- Ties the hand-drive unit of a switchgear panel to the cabinet's left front post.
- Datum: x right from the panel's left side, y back from the frame's front, z from the level of the drive hubs.
- The post is a steel tube, 30 x 60 with a 2 mm wall and its outer corners rounded to 4 mm. It fills x 0 to 30 and y 0 to 60.
- The unit's side plate is 5 mm thick, with its left face at x = 32.5. Two M8 x 16 bolts pass through it from the right, at y = 102 and z = ±30.
- Behind the post, at y = 61 to 63, the flange of an end cover reaches in to x = 22.
- Someone may pull a locked 500 mm lever with 750 N. That puts about 400 N m on the joint at the post's rear face.
- Indoors, dry.
- 400 a year, without press tools.

The post's 2 mm wall can't hold an M8 thread against 400 N m, so the bolts need a thick plate behind the post. I cut it by laser from S235, which welds to the tube, and tap it.

The cover flange and the side plate leave 10.5 mm between them. The pad takes 10 mm of that and gives each bolt eight turns of thread. Its right face stands 2.5 mm proud of the post, so the side plate bears on the pad and never on the tube.

The pad is 88 mm high and reaches 56 mm back, which leaves 14 mm from each hole's centre to the nearest edges. The height also spreads the load along the thin wall. Beside the weld the section is 10 x 88 mm: 400 N m / 12.9 cm³ = 31 MPa, far below the steel's 235 MPa. The weld and the post's wall are the weak place: 2 x 88 mm gives 400 N m / 2.58 cm³ = 155 MPa, still below 235 MPa. So the weld needs a 2 mm throat over the full height, without gaps. It fills the groove between the pad and the tube's rounded corner, no further out than the pad's right face, and runs across the top and bottom ends. The left side stays bare: a bead there would strike the cover's flange, which clears the pad by only 0.5 mm. The two free corners are rounded to 6 mm.

The part in OpenSCAD (millimetres):

```openscad
// Post pad. Welded behind the left front post, in a jig set from the upright that the unit's other side is bolted to; takes the unit's load from its side plate.
// Origin: on the pad's right face and the post's rear face, level with the hubs; that is x = 32.5, y = 60 in the panel.

$fn = 96;

MEMBER = 60;
CHEEK_BOLTS = [[102, 1212], [102, 1272]];  // y and z of the side plate's bolts; z here and in HUB_AXIS counts from the floor
POST_PAD_THICK = 10;
POST_PAD_RIM = 14;
HUB_AXIS = [18, 1242];

BOLT_HOLE = 8;
CORNER = 6;
eps = 0.1;

spots = [for (spot = CHEEK_BOLTS) spot - [MEMBER, HUB_AXIS[1]]];
deep = spots[1][0] + POST_PAD_RIM;
half = spots[1][1] + POST_PAD_RIM;

// Square along the post, rounded at the two free corners.
module outline() {
    hull() {
        translate([0, -half]) square([1, 2 * half]);
        for (side = [-1, 1])
            translate([deep - CORNER, side * (half - CORNER)]) circle(r = CORNER);
    }
}

rotate([90, 0, 90])
    difference() {
        translate([0, 0, -POST_PAD_THICK])
            linear_extrude(height = POST_PAD_THICK) outline();
        for (spot = spots)
            translate([spot[0], spot[1], -POST_PAD_THICK - eps])
                cylinder(d = BOLT_HOLE, h = POST_PAD_THICK + 2 * eps);
    }
```
